- Guides water round a pump impeller and out through a pool robot's deck. One design must serve left and right.
- Datum: the impeller's axis, with height 0 on top of three posts.
- Posts: 45 mm from the axis, at 72°, 180° and 288° from the outward direction, with pilot holes for 3.5 mm screws.
- Impeller: 68.4 mm across, blades from height 9 to 18, its screw's head up to 24.9. Flow 13.5 m³/h upward, drawn in from all round below.
- Deck collar: foot at height 32, bore 76.4 mm there. A foam ring, 74.8 x 81 mm and 4 mm thick, must be pressed against its foot.
- Above lies a grille, whose underside falls outward from about 59 to 38 mm.
- A 6 mm probe from above must not reach the impeller.
- 40,000 a year.

Water arrives from the sides, so the 70 mm bore starts in a bell mouth of 7 mm flare. Round the blades the bore clears the impeller by nearly 1 mm.

The guard is moulded in at height 27, about 2 mm above the screw's head. Its rings are 6.4 mm apart and 1.3 mm thick, so no gap exceeds 5.3 mm. Six vanes carry them, and a disc fills the middle, above the hub.

Core and cavity of the injection mould meet under the guard, and the bore widens from there both ways. ABS is stiff enough at a wall that thins from 2.5 mm at the bell mouth to about 1.8 at the top.

Ten outer ribs end at height 29. The foam ring lies on them and is squeezed from 4 to 3 mm under the collar.

The top is cut at 16.5° to follow the grille. Ears and cut are symmetrical about the outward direction, so the same piece, turned by 180°, fits the other side.

CAD program (build123d, mm):

```python
"""Duct. Bell mouth at z = 0, with a finger guard over the impeller; the top is cut to follow the deck, and falls toward +x."""

from math import cos, radians, sin, tan
from build123d import *

WALL, DRAFT = 2.5, 1
MID = (3.5, 13, 2.8, 3.8, 7.5)
FINE = 0.6  # draft of the bore and the outer ribs
COLLAR_Z = 150
DUCT_Z, DUCT_BORE, DUCT_BELL, DUCT_POST_R, DUCT_POSTS, DUCT_CUT = 118, 70, 7, 45, (72, 180, 288), (166, 16.5)  # cut: height on the axis, and degrees. This height and COLLAR_Z are the robot's, in which the bell mouth lies at DUCT_Z
GUARD_Z, GUARD_H, GUARD_T, GUARD_PITCH, GUARD_RINGS, GUARD_VANES = 27, 4, 1.2, 6.4, 3, 6  # over the bell mouth; its 5.2 mm gaps stop a child's finger
DUCT_SEAL_D = (74.8, 81)
DUCT_SEAL_Z = COLLAR_Z - 3
DUCT_RIBS = 10


def rod(x, y, z0, z1, d):
    """A plain cylinder along z."""
    return Solid.make_cylinder(d / 2, abs(z1 - z0), Plane((x, y, min(z0, z1))))


def post(x, y, root, tip, d, draft=DRAFT):
    """A round boss, or the pin that forms a hole: d across at its tip, wider at its root."""
    h = abs(tip - root)
    return Solid.make_cone(d / 2 + h * tan(radians(draft)), d / 2, h, Plane((x, y, root), x_dir=(1, 0, 0), z_dir=(0, 0, tip - root)))


def pad(x, y, root, tip, w, l, r=0, draft=DRAFT, turn=0):
    """A rib, block or pocket: w by l with corners r at its tip, wider at its root."""
    grow = abs(tip - root) * tan(radians(draft))
    with BuildPart() as block:
        with BuildSketch(Plane((x, y, root), x_dir=(cos(radians(turn)), sin(radians(turn)), 0), z_dir=(0, 0, tip - root))):
            RectangleRounded(w + 2 * grow, l + 2 * grow, r + grow) if r else Rectangle(w + 2 * grow, l + 2 * grow)
        extrude(amount=abs(tip - root), taper=draft)
    return block.part.solid()


def holes(points, z0, z1, screw):
    return [rod(x, y, z0, z1, screw[3]) for x, y in points]


def on_circle(r, angles, centre=(0, 0)):
    return [(centre[0] + r * cos(radians(a)), centre[1] + r * sin(radians(a))) for a in angles]


r, high, lean = DUCT_BORE / 2, DUCT_CUT[0] - DUCT_Z + 14, tan(radians(FINE))
with BuildPart() as duct:
    with BuildSketch(Plane.XZ):
        with BuildLine():
            bell = RadiusArc((r + DUCT_BELL, 0), (r + (GUARD_Z - DUCT_BELL - 1) * lean, DUCT_BELL + 1), DUCT_BELL + 1)
            back = RadiusArc((r + 2.7, DUCT_BELL + 1), (r + DUCT_BELL + 1, WALL), -DUCT_BELL + 1)
            Polyline(bell @ 1, (r, GUARD_Z), (r + (high - GUARD_Z) * lean, high), (r + 2.7 - high * lean, high), back @ 0)
            Polyline(back @ 1, (r + DUCT_BELL + 1, 0), bell @ 0)
        make_face()
        with Locations([(r + GUARD_T / 2 - k * GUARD_PITCH, GUARD_Z) for k in range(1, GUARD_RINGS + 2)]):
            Trapezoid(GUARD_T + 0.1, GUARD_H, 90 - DRAFT, align=(Align.CENTER, Align.MIN))
        with Locations((0, GUARD_Z)):
            Rectangle(r + GUARD_T / 2 - (GUARD_RINGS + 1) * GUARD_PITCH, 2, align=Align.MIN)
    revolve(axis=Axis.Z)
    add([pad(*on_circle(r - 12, [a])[0], GUARD_Z, GUARD_Z + GUARD_H - 0.3, 26, GUARD_T + 0.3, turn=a) for a in range(0, 360, 360 // GUARD_VANES)])
    with BuildPart():  # the seal lies on these ribs
        add([pad(*on_circle(DUCT_SEAL_D[1] / 2 - 2, [a])[0], WALL, DUCT_SEAL_Z - DUCT_Z, 4, 1.2, draft=FINE, turn=a) for a in range(180 // DUCT_RIBS, 360, 360 // DUCT_RIBS)])
        add(post(0, 0, 0, DUCT_BELL, DUCT_BORE + 2, 25), mode=Mode.SUBTRACT)
    split(bisect_by=Plane.XY.offset(DUCT_CUT[0] - DUCT_Z).rotated((0, DUCT_CUT[1], 0)), keep=Keep.BOTTOM)
    with BuildSketch():
        with Locations(on_circle(DUCT_POST_R, DUCT_POSTS)):
            Circle(5.5)
        Circle(r + DUCT_BELL + 0.3, mode=Mode.SUBTRACT)
    extrude(amount=WALL)
    add([rod(x, y, WALL, 12, 7.4) for x, y in on_circle(DUCT_POST_R, DUCT_POSTS)] + holes(on_circle(DUCT_POST_R, DUCT_POSTS), -1, 4, MID), mode=Mode.SUBTRACT)

result = duct.part
```
